In a surgical instrument, three capstans pull six tendon runs down a hollow shaft. This part turns the runs downward and steadies the capstans' tops. Datum: shaft axis and the top of the deck below.

- Capstans at (11.8, 7.1) and (-0.7, ±13.7), each with a 4 × 9 × 4 mm top bearing. Collars 9 mm across reach 9.6 mm up.
- Runs leave 4.9 mm up, 2.35 mm either side of each capstan's centre, and go down 2.35 mm from the shaft axis.
- Six pulleys, 4.9 × 1.2 mm, on 2 × 5 mm pins.
- Tension: 50 N in every run; up to 195 N in one run of each pair.
- The shaft's 16 mm bearing is flush with the deck; this part may press only on its outer ring.
- Deck: 6 mm recesses, 1 mm deep, with M3 threads at (8.5, ±17). A sliding stop is guided by the post at y = -17.
- Clear a nut of 4.1 mm radius at (11.8, -7.1).
- A flush tube, 1.2 mm thick, enters 8 mm up.
- Lid 14.8 mm up. Washed and steamed; 60 a year.

The tendons pull the shaft up and this part down, by up to 3 × 195 = 585 N. I let its core stand on the shaft bearing's outer ring, so the force closes there and the deck isn't bent. A recess 13 mm across and 0.3 mm deep clears the inner ring.

It is milled in one piece from 303 stainless, which machines well and bears steam. A 4.5 mm roof holds the three bearings, 0.2 mm above the collars and 0.5 mm under the lid. Two round legs locate in the deck, and one guides the stop. The roof's edge is hollowed to a 5 mm radius round the nut.

Each pulley pair sits 4.6 mm from the axis in a 2.5 mm slot. The slot widens outward, because the runs spread toward the capstan. That spread also pushes the pulleys out against the slot's walls. In slots of 2.6 mm the rims of two neighbours, in the pairs that face (11.8, 7.1) and (-0.7, 13.7), would just touch there; 2.5 mm keeps those rims 0.07 mm apart, and leaves each pair 0.1 mm of play. A pin sees √2 × 195 = 276 N, at most 88 MPa in shear even if one end took it all.

Pin holes are drilled from one side and end in the far cheek. Those of the pairs that face (11.8, 7.1) and (-0.7, 13.7) meet there, just past the pins' ends, so these two pins are pressed in to a depth stop, 2.1 mm past the middle of their slots. Deeper, they would meet. The core's 6.4 mm bore takes all six runs and the flush tube, which enters by a 2.5 mm hole.

CAD program (build123d, mm):

```python
"""Pulley tower. Its roof holds each capstan's upper bearing, and its core the six pulleys. The core stands on the shaft bearing's outer ring, so the tendons' pull stays within it. The top of the deck is at z = 32.2 here, not at 0."""

import math
from collections import namedtuple
from build123d import *

UP = (0, 0, 1)
DOWN = (0, 0, -1)
REAR = (-1, 0, 0)


def spots(pattern, x=None, y=None, z=None):
    """A flat pattern laid on the plane at that x, y or z."""
    return [(x, a, b) if x is not None else (a, y, b) if y is not None else (a, b, z) for a, b in pattern]


CLEAR = {2.2: 3, 2.9: 3.3, 3: 3.4, 4: 4.5, 5: 5.5, 6: 6.6, 8: 9, 10: 11}
BEARINGS = {"684": (4, 9, 4), "688": (8, 16, 5), "698": (8, 19, 6), "6800": (10, 19, 5), "6801": (12, 21, 5), "6802": (15, 24, 5), "6803": (17, 26, 5), "6001": (12, 28, 8), "6202": (15, 35, 11)}
TIGHT = 0.01
SLIP, PILOT = 0.02, 0.04  # a pin in its bore, and a spigot in its recess
DRIVE_ROWS = [(-54, -11, 14, 17, 9.5), (-49, -12, 18.5, 20.5, 10), (-32, -12, 26, 27, 11), (-7, -12, 30, 31, 11), (44, -12, 30, 34, 9)]  # z, rear, front, half width, corner radius
GUIDE_DECK_TOP = 32.2
MODULE = 0.5
WHEEL_TEETH = 33
PINION_TEETH = 22
GEAR_CENTRES, MOTOR_ANGLES = MODULE * (WHEEL_TEETH + PINION_TEETH) / 2, (-31, 31, 93, -93)  # roll, wrist and the two jaws
TENDON_COLLAR = (9, 3.4)
COLLAR_Z = (32.4, 38.4)
FLUSH_Z = 40.2
TOWER_Z, TOWER_LEGS, TOWER_LEG, LEG_SINK, TOWER_CHEEK, TOWER_BORE = (42, 46.5), [(8.5, 17), (8.5, -17)], 6, 1, (7.6, 4), 6.4
RUN_R = 2.35
PULLEY_SLOT = 2.5  # the runs push the pulleys out against its walls; at 2.6 the rims of two neighbours would touch
PULLEY_PIN = (2, 5)
PULLEY_PIN_END = 2.1
SLOT_MOUTH = (6.2, 2.1)  # where a pulley slot starts to widen toward its capstan, and to what half width
TENDON = 0.7
IDLER_R = 1.9
DRUM_Z = (COLLAR_Z[0] + TENDON_COLLAR[1] + COLLAR_Z[1]) / 2
PULLEY_AT, PULLEY_Z = RUN_R + IDLER_R + TENDON / 2, DRUM_Z - IDLER_R - TENDON / 2
PULLEY_PAIRS = list(zip(MOTOR_ANGLES[1:], (-1, 1, -1)))  # each pair faces its capstan; the side from which its pin goes in
Kit = namedtuple("Kit", "nose top middle bore sleeve ring motors latch posts index")  # this part uses only motors: the axes at which roll, wrist and the two jaws are driven
INSTRUMENT = Kit(DRIVE_ROWS[0][0], DRIVE_ROWS[-1][0], 9, 8.6, 12, 8.1, [tuple(Vector(GEAR_CENTRES, 0).rotate(Axis.Z, a))[:2] for a in MOTOR_ANGLES], 29.5, [(-4.3, 23), (-4.3, -23), (22.5, 0)], (-9.2, 0))


def facing(point, way):
    """A place whose z points against the way in which a drill or screw goes."""
    return Plane(point, z_dir=-Vector(way)).location


def band(wheels):
    """The outline of a band laid anticlockwise round wheels (x, y, r). It passes a wheel with a negative r on the hollow side."""
    runs, edges = [], []
    for (ax, ay, ar), (bx, by, br) in zip(wheels, [*wheels[1:], wheels[0]]):
        a = math.atan2(by - ay, bx - ax) - math.asin((br - ar) / math.hypot(bx - ax, by - ay))
        out = Vector(math.sin(a), -math.cos(a))
        runs.append((Vector(ax, ay) + out * ar, Vector(bx, by) + out * br, Vector(math.cos(a), math.sin(a))))
    for (start, end, way), after in zip(runs, [*runs[1:], runs[0]]):
        edges.append(Edge.make_line(start, end))
        if (after[0] - end).length > 1e-6:
            edges.append(Edge.make_tangent_arc(end, way, after[0]))
    return Face(Wire(edges))


def rounded(corners):
    """A polygon of corners (x, y) or (x, y, radius). A corner (x, y, radius, "eye") is a circle about that point."""
    if sum(a[0] * b[1] - b[0] * a[1] for a, b in zip(corners, [*corners[1:], corners[0]])) < 0:
        corners = corners[::-1]
    wheels = []
    for before, here, after in zip([corners[-1], *corners], corners, [*corners[1:], corners[0]]):
        at, r = Vector(*here[:2]), here[2] if len(here) > 2 else 0
        if len(here) == 4 or not r:
            wheels.append((at.X, at.Y, r))
            continue
        a, b = (Vector(*before[:2]) - at).normalized(), (Vector(*after[:2]) - at).normalized()
        centre = at + (a + b).normalized() * (r / math.sin(math.acos(a.dot(b)) / 2))
        wheels.append((centre.X, centre.Y, math.copysign(r, b.cross(a).Z)))
    return band(wheels)


def chamfered(section):
    """The points of a turned section; a third number breaks that corner."""
    points = []
    for before, here, after in zip([section[-1], *section], section, [*section[1:], section[0]]):
        at = Vector(*here[:2])
        points += [tuple(at + (Vector(*p[:2]) - at).normalized() * here[2])[:2] for p in (before, after)] if len(here) > 2 else [here]
    return points


def half_section(section):
    return Face(Wire.make_polygon([(r, 0, z) for r, z in chamfered(section)]))


def prism(face, low, high, mode=Mode.ADD):
    """Extrudes a plan from z = low to z = high."""
    extrude(Plane.XY.offset(low) * face, amount=high - low, dir=UP, mode=mode)


def disc(a, b, r):
    return Face(Wire.make_circle(r, Plane((a, b, 0))))


Bore = namedtuple("Bore", "kind at way d depth through pitch head sink")
BORES = []  # the holes of the piece last drawn, for its drawing's hole table


def bore(kind, points, way, section, d, depth, through, pitch=None, head=None, sink=0):
    BORES.extend(Bore(kind, tuple(p), way, d, depth, through, pitch, head, sink) for p in points)
    cutter = Solid.revolve(half_section([(0, 0), *section, (0, section[-1][1] - (0 if through or kind == "seat" else 0.182 * 2 * section[-1][0]))]), 360, Axis.Z)
    with Locations(*[facing(p, way) for p in points]):
        add(cutter, mode=Mode.SUBTRACT)


def drill(points, way, d, depth, through=True):
    bore("drill", points, way, [(d / 2, 0), (d / 2, -depth)], d, depth, through)


def countersink(points, way, size, depth):
    d, head = CLEAR[size], 2.24 * size
    bore("countersink", points, way, [(head / 2, 0), (d / 2, (d - head) / 2), (d / 2, -depth)], d, depth, True, head=head)


def seat(points, way, d, depth, through=False, lead=0.4):
    """A reamed or bored seat with its lead-in."""
    bore("seat", points, way, [(d / 2 + lead, 0), (d / 2, -lead), (d / 2, -depth)][not lead:], d, depth, through, sink=lead)


def beside_pulleys(turn, along, across, z=0):
    return tuple(Vector(along, across, z).rotate(Axis.Z, turn))


(roll, wrist, jaw, second), (left, right), (low, high), (reach, half) = INSTRUMENT.motors, TOWER_LEGS, TOWER_Z, TOWER_CHEEK
_, outside, width = BEARINGS["684"]
boss = outside / 2 + 1.1
with BuildPart() as part:
    prism(band([(*wrist, boss), (*left, 4.2), (*jaw, boss), (*second, boss), (*right, 4.2), (*roll, -5)]), low, high)
    prism(rounded([beside_pulleys(turn, reach, hand * half)[:2] for turn, _ in PULLEY_PAIRS for hand in (-1, 1)]), GUIDE_DECK_TOP, low)
    for x, y in TOWER_LEGS:
        prism(disc(x, y, (TOWER_LEG - PILOT) / 2), GUIDE_DECK_TOP - LEG_SINK, low)
    wall = lambda hand: [(0, hand * PULLEY_SLOT / 2), (SLOT_MOUTH[0], hand * PULLEY_SLOT / 2), (reach + 1, hand * SLOT_MOUTH[1])][::-hand]
    for turn, _ in PULLEY_PAIRS:
        prism(Rot(0, 0, turn) * rounded([*wall(-1), *wall(1)]), GUIDE_DECK_TOP, DRUM_Z + 0.7, Mode.SUBTRACT)
    flat = rounded([(reach + 1, -half), (PULLEY_AT - 2.4, -half, 2.8), (PULLEY_AT - 6.5, -half - 6), (reach + 1, -half - 6)])
    prism(Rot(0, 0, MOTOR_ANGLES[1]) * flat, GUIDE_DECK_TOP, DRUM_Z + 0.7, Mode.SUBTRACT)  # the drill for the wrist pulleys' pin starts square on it
    seat([(0, 0, GUIDE_DECK_TOP)], UP, 13, 0.3, lead=0)  # clears the inner ring
    drill([(0, 0, high)], DOWN, TOWER_BORE, high - GUIDE_DECK_TOP)
    seat(spots((wrist, jaw, second), z=high), DOWN, outside - TIGHT, width, lead=0.3)
    drill(spots((wrist, jaw, second), z=high), DOWN, 7.5, high - low)
    countersink(spots(TOWER_LEGS, z=high), DOWN, 3, high - GUIDE_DECK_TOP + LEG_SINK)
    for turn, hand in PULLEY_PAIRS:
        start = half + 0.3
        seat([beside_pulleys(turn, PULLEY_AT, hand * start, PULLEY_Z)], beside_pulleys(turn, 0, -hand), PULLEY_PIN[0] - SLIP, start + PULLEY_PIN_END, lead=0)
        floor = Plane(beside_pulleys(turn, PULLEY_AT, -hand * PULLEY_PIN_END, PULLEY_Z), z_dir=beside_pulleys(turn, 0, -hand))
        point = half_section([(0, 0), ((PULLEY_PIN[0] - SLIP) / 2, 0), ((PULLEY_PIN[0] - SLIP) / 2, 0.3), (0, 0.9)])  # the drill runs on past the pin
        add(floor * Solid.revolve(point, 360, Axis.Z), mode=Mode.SUBTRACT)
    drill([(reach + 1.5, 0, FLUSH_Z)], REAR, 2.5, reach)  # for the flush tube

result = part.part
```
